Needed: the carriage of a gantry's beam, 300 a year. It rides on two guide blocks and carries the vertical axis. Take the plane of the block tops as y = 0, midway between the rails as x = 0, and z along the travel.

The blocks are 27 mm wide, centred at x ±25, each with four M3 threads on a 20 mm square. The ball screw's axis is at y 10; its nut is a plain cylinder 28 × 42 mm with a conical seat in its side, 3.5 mm from one end. Between the rails a rib of the beam rises to y -10.5. An adapter plate, longer than the carriage, bolts on with four M5 screws, 60 mm apart across and 40 mm along. It has to pass over end pieces that reach y 25. The buyer's switch flag needs two M3 threads in one side, at y 20 and 32 mm apart along.

At the ends of the stroke 31 mm is free each way from the middle. At the tail a 22 mm bearing flange stands 2 mm proud. The tool, 5 kg, hangs 150 mm ahead of the blocks, and the screw pushes with up to 1 kN.

The nut is wider than the 23 mm between the blocks and dips 4 mm below their tops. The carriage is therefore a block with two pockets, 6.5 mm deep, and a web between them that closes round the nut. It is 80 × 50 × 32.5 mm, milled from 6061-T6 bar in four set-ups.

Only the first pocket's inner shoulder touches its block. The second pocket is 27.4 mm wide and clears on both sides, so the second block finds its own place before it is screwed down.

The face at y 26 clears the end pieces by 1 mm. The nut's bore is 46 mm deep and leaves a 4 mm floor; the way through it is 23 mm, so the bearing flange enters and the carriage stops on the plate. A set screw from the side wedges the nut, and a circlip closes the bore.

The price of this low build is thin metal at the pocket corners: 1.1 mm beside the bore, and 0.4 mm behind the circlip groove. The counterbores of the four inner block screws also cut 2 mm into the bore. These screws therefore need low button heads (ISO 7380), which clear the nut by 0.4 mm, and they go in before the nut; a cap head would foul it.

The part in OpenSCAD (millimetres):

```openscad
// Wide carriage. Here y = 0 lies on the beam's base, 33 mm below the block tops, and the tail is toward +z.

$fn = 96;
eps = 0.01;

// by thread size
PITCH = [[2.5, 0.45], [3, 0.5], [4, 0.7], [5, 0.8]];
CLEARANCE = [[2.5, 2.7], [3, 3.4], [4, 4.5], [5, 5.5]];
COUNTERBORE = [[2.5, 5], [3, 6], [4, 7.5], [5, 9.5]];  // diameter
TAP_RUNOUT = 2;  // pitches of drilled hole under a blind thread
LEAD_IN = 0.5;
SEAT_PLAY = 0.2;
WIDE_W = 80;
WIDE_H = 20;
WIDE_AXIS = 43;
RAIL_SPAN = 50;
BLOCK_W = 27;
BLOCK_TOP = 13;
BLOCK_HOLES = 20;
BLOCK_SEAT_W = BLOCK_W + SEAT_PLAY;
NUT_D = 28;
NUT_L = 42;
NUT_SEAT_AT = 3.5;
WEDGE = 0.3;  // the set screw stands off its seat's centre: at 2 N m its cone holds the nut on the bore's floor with 1.3 kN
NUT_RECESS = 4;  // from the mouth of the bore to the nut
CIRCLIP_D = 29.4;
CIRCLIP_GROOVE = 1.3;
TAIL_FLANGE_D = 22;
ABOVE_AXIS = 16;
SLIDE_L = 50;
SLIDE_BASE = 26.5;
SLIDE_TOP = WIDE_AXIS + ABOVE_AXIS;
SLIDE_SEAT = WIDE_H + BLOCK_TOP;
SLIDE_POCKETS = [[-(RAIL_SPAN + SEAT_PLAY) / 2, BLOCK_SEAT_W], [RAIL_SPAN / 2, 27.4]];  // middle and width: the inner shoulder of the first locates the carriage
SLIDE_HOLES = [60, 40];
SLIDE_THREAD = 9.5;
SLIDE_WAY_D = TAIL_FLANGE_D + 1;  // the wide carriage passes over the tail bearing's flange, and stops on the plate
NUT_BORE_DEPTH = NUT_RECESS + NUT_L;
BLOCK_GRIP = 2;  // metal under the heads of the block screws
SLIDE_FLAG_SPAN = 32;
FLAG_DROP = 6;
FLAG_THREAD = 5;
SET_WAY_D = 6;
SET_WAY = 16;
SET_SCREW_IN = NUT_RECESS + NUT_SEAT_AT + WEDGE;  // from the mouth of the bore

function pair(span, middle = 0) = [middle - span / 2, middle + span / 2];

function grid(width, height, x = 0, y = 0) =
    [for (u = pair(width, x), v = pair(height, y)) [u, v]];

function tap_drill(size) = size - lookup(size, PITCH);

SLIDE_SCREWS = [for (x = pair(RAIL_SPAN), hole = grid(BLOCK_HOLES, BLOCK_HOLES, x)) hole];

// Cutters open at z = 0 and go down along -z.
module bore(d, depth) {
    translate([0, 0, -depth])
        cylinder(d = d, h = depth + eps);
}

module tapped_hole(size, depth) {
    bore(size, depth);
    bore(tap_drill(size), depth + TAP_RUNOUT * lookup(size, PITCH));
}

module counterbored_hole(d, head_d, head_depth, depth) {
    bore(head_d, head_depth);
    bore(d, depth);
}

// A bore with a lead-in.
module seat(diameter, depth) {
    bore(diameter, depth);
    translate([0, 0, -LEAD_IN])
        cylinder(r1 = diameter / 2, r2 = diameter / 2 + LEAD_IN + eps, h = LEAD_IN + eps);
}

// The seat of the ball nut, the groove of its DIN 472 circlip, and the screw's way through the floor.
module nut_bore(way_d) {
    seat(NUT_D, NUT_BORE_DEPTH);
    translate([0, 0, -NUT_RECESS]) {
        cylinder(d = CIRCLIP_D, h = CIRCLIP_GROOVE);
        bore(way_d, SLIDE_L);
    }
}

module profile() {
    difference() {
        translate([-WIDE_W / 2, SLIDE_BASE])
            square([WIDE_W, SLIDE_TOP - SLIDE_BASE]);
        for (pocket = SLIDE_POCKETS)
            translate([pocket[0] - pocket[1] / 2, SLIDE_BASE - eps])
                square([pocket[1], SLIDE_SEAT - SLIDE_BASE + eps]);
    }
}

difference() {
    linear_extrude(height = SLIDE_L, center = true)
        profile();

    translate([0, WIDE_AXIS, -SLIDE_L / 2])
        rotate([180, 0, 0])
            nut_bore(SLIDE_WAY_D);

    // MGN12H pattern
    for (p = SLIDE_SCREWS)
        translate([p[0], SLIDE_TOP, p[1]])
            rotate([-90, 0, 0])
                counterbored_hole(lookup(3, CLEARANCE), lookup(3, COUNTERBORE),
                                  SLIDE_TOP - SLIDE_SEAT - BLOCK_GRIP,
                                  SLIDE_TOP - SLIDE_BASE + eps);

    for (p = grid(SLIDE_HOLES[0], SLIDE_HOLES[1]))
        translate([p[0], SLIDE_TOP, p[1]])
            rotate([-90, 0, 0])
                tapped_hole(5, SLIDE_THREAD);

    for (z = pair(SLIDE_FLAG_SPAN))
        translate([-WIDE_W / 2, SLIDE_TOP - FLAG_DROP, z])
            rotate([0, -90, 0])
                tapped_hole(3, FLAG_THREAD);

    translate([-WIDE_W / 2, WIDE_AXIS, SET_SCREW_IN - SLIDE_L / 2])
        rotate([0, -90, 0])
            counterbored_hole(5, SET_WAY_D, SET_WAY, WIDE_W / 2);
}
```
